- Holds the pivot pin of a prosthetic thumb in the nylon palm and backs up a spring; a clinic removes it to change the thumb.
- Datum: pivot axis, x = 0 on the palm's rear face, the palm toward +x.
- Pin: steel dowel 3 m6 × 45, its rear end at x 0.5. It must come out with this part, because nothing else can grip it.
- Spring: 6.5 mm outside, 4.5 inside, seated at x 7.5. It pushes back with 43 N, and 58 N at each click of the thumb.
- Palm: a hole of up to 8 mm can run in from the rear face; the thumb's detent needs the space beyond the spring.
- Room behind the palm: the wrist's tab sweeps past at x −2.2, and the hand's collar passes 5.7 mm from the axis.
- Sweat and hand-washing; 300 a year.

The plug has to push a spring home while it goes in, so I screw it: an M8 × 1 thread over 6 mm pulls it down against 43 N, and the fine pitch leaves the nylon a core of 7 mm.

The bore is 2.98 mm, so the dowel is a press fit over 7 mm of length and comes out with the plug. The flat nose left inside the 0.7 mm chamfer is 6.6 mm across, just enough for the spring's 6.5.

The tab leaves 2.2 mm behind the palm and the collar 5.7 mm beside the axis. The head is therefore 2 mm thick and 10.5 mm across. A 3 mm hexagon, 2.5 mm deep, is broached into the mouth of the bore; only its corners have to be cut. Behind the thread a 6.5 mm relief lets the head seat flat.

Stainless 303 turns cleanly and keeps its thread through repeated removal, though sweat can pit it sooner than 304 or 316. It is turned from bar in two set-ups.

The model, in CadQuery:

```python
"""Swivel plug. Carries the swivel's pin, and loads the detent's spring as it is screwed home.

x runs along the pivot axis. Here the palm's rear face lies at x = 7, so every x is 7 more than in the brief.
"""

import math

import cadquery as cq

LEAD_IN = 0.3
SWIVEL_PIN_X = (7.5, 52.5)
PLUG_THREAD, PLUG_X, PLUG_HEAD, PLUG_RELIEF = (8, 1), (7, 14.5), (10.5, 2), (6.5, 1.5)  # M8 x 1; head and relief as diameter and length
PLUG_BORE = 2.98
PLUG_KEY = 3
PLUG_LEAD_IN = 0.7


(shoulder, nose), r = PLUG_X, PLUG_THREAD[0] / 2
back, neck = shoulder - PLUG_HEAD[1], shoulder + PLUG_RELIEF[1]

key = (
    cq.Workplane("YZ", origin=(back, 0, 0))
    .polygon(6, PLUG_KEY / math.cos(math.radians(30)))
    .extrude(SWIVEL_PIN_X[0] - back)
)

result = (
    cq.Workplane("YZ", origin=(back, 0, 0))
    .circle(PLUG_HEAD[0] / 2)
    .extrude(PLUG_HEAD[1])
    .faces("<X")
    .edges()
    .chamfer(LEAD_IN)
    .faces(">X")
    .workplane()
    .circle(PLUG_RELIEF[0] / 2)
    .extrude(PLUG_RELIEF[1])
    .faces(">X")
    .workplane()
    .circle(r)
    .extrude(nose - neck)
    .faces(">X")
    .edges()
    .chamfer(PLUG_LEAD_IN)
    .faces(">X")
    .workplane()
    .hole(PLUG_BORE)
    .cut(key)
)
```
